Inside the hood of a feed extruder, a partition is needed between the knife, where hot wet pellets, 4 mm across, and steam fly about, and an electric band heater 4 mm behind it, whose terminal box is sealed. It stands on a steel table, at the rear edge of the opening through which the pellets fall. From the table's top on the centreline, the barrel's axis is 80 mm up. The barrel is 100 mm across, reaches 130 °C, and is slid in endwise from behind after the partition is in place. The hood is lowered over everything later. Its inner side faces are 76 mm from the centreline up to 149 mm height, then slope inward to 54 mm at its inner top, 171 mm up. The only loads are pellets and vibration. Make 100 a year.

The partition should fill the hood's section without touching hood or barrel, since both are fitted after it. I follow the hood's inner outline with a gap of 1.5 mm at the sides and top. That makes the plate 149 mm wide and 169.5 mm high, with the same sloping shoulders.

The barrel passes through a round hole of 103 mm, again 1.5 mm clear all round. That is enough to slide the barrel in, and small enough to stop pellets. Some steam will still pass through the gaps round barrel and plate, so the heater's sealed terminal box has to keep it from the live parts. The hole can be a closed ring because the barrel arrives endwise, so the plate needs no split or second piece.

The material is 3 mm S235, laser cut. The narrowest part, beside the hole, is 23 mm wide and holds its shape. The straight lower edge is welded to the table, which leaves no screws among the pellets, and the plate is painted with the frame.

The part in FreeCAD (millimetres):

```python
"""Baffle. Stands on the table round the barrel's mouth, keeps pellets off the heater and screens it from steam.

Drawn lying flat: y is the height above the table's top, x = 0 the centreline, and z runs through the thickness.
"""

import FreeCAD as App
import Part
from FreeCAD import Vector

SHEET = 2
THROAT_T = 3
MID = SHEET / 2
TOP_Z = 312
AXIS_Z = TOP_Z + 80  # the barrel's axis, 80 above the table's top
BARREL_D = 100
HOOD_HALF = 78
HOOD_TOP = 485
HOOD_BEVEL = 22
BAFFLE_GAP = 1.5
HOOD_H = HOOD_TOP - TOP_Z
HOOD_LINE = [(MID - HOOD_HALF, 0), (MID - HOOD_HALF, HOOD_H - HOOD_BEVEL - MID), (MID - HOOD_HALF + HOOD_BEVEL, HOOD_H - MID)]
HOOD_LINE += [(-x, z) for x, z in reversed(HOOD_LINE)]
HOOD_INSIDE = [(x - MID * x / abs(x), z - MID * (z > 0)) for x, z in HOOD_LINE[::-1]]

outline = [Vector(x - BAFFLE_GAP * x / abs(x), z - BAFFLE_GAP * (z > 0), 0) for x, z in HOOD_INSIDE]
baffle = Part.Face(Part.makePolygon(outline + outline[:1])).extrude(Vector(0, 0, THROAT_T))
baffle = baffle.cut(Part.makeCylinder(BARREL_D / 2 + BAFFLE_GAP, THROAT_T, Vector(0, AXIS_Z - TOP_Z, 0)))

result = baffle
Part.show(result)
```
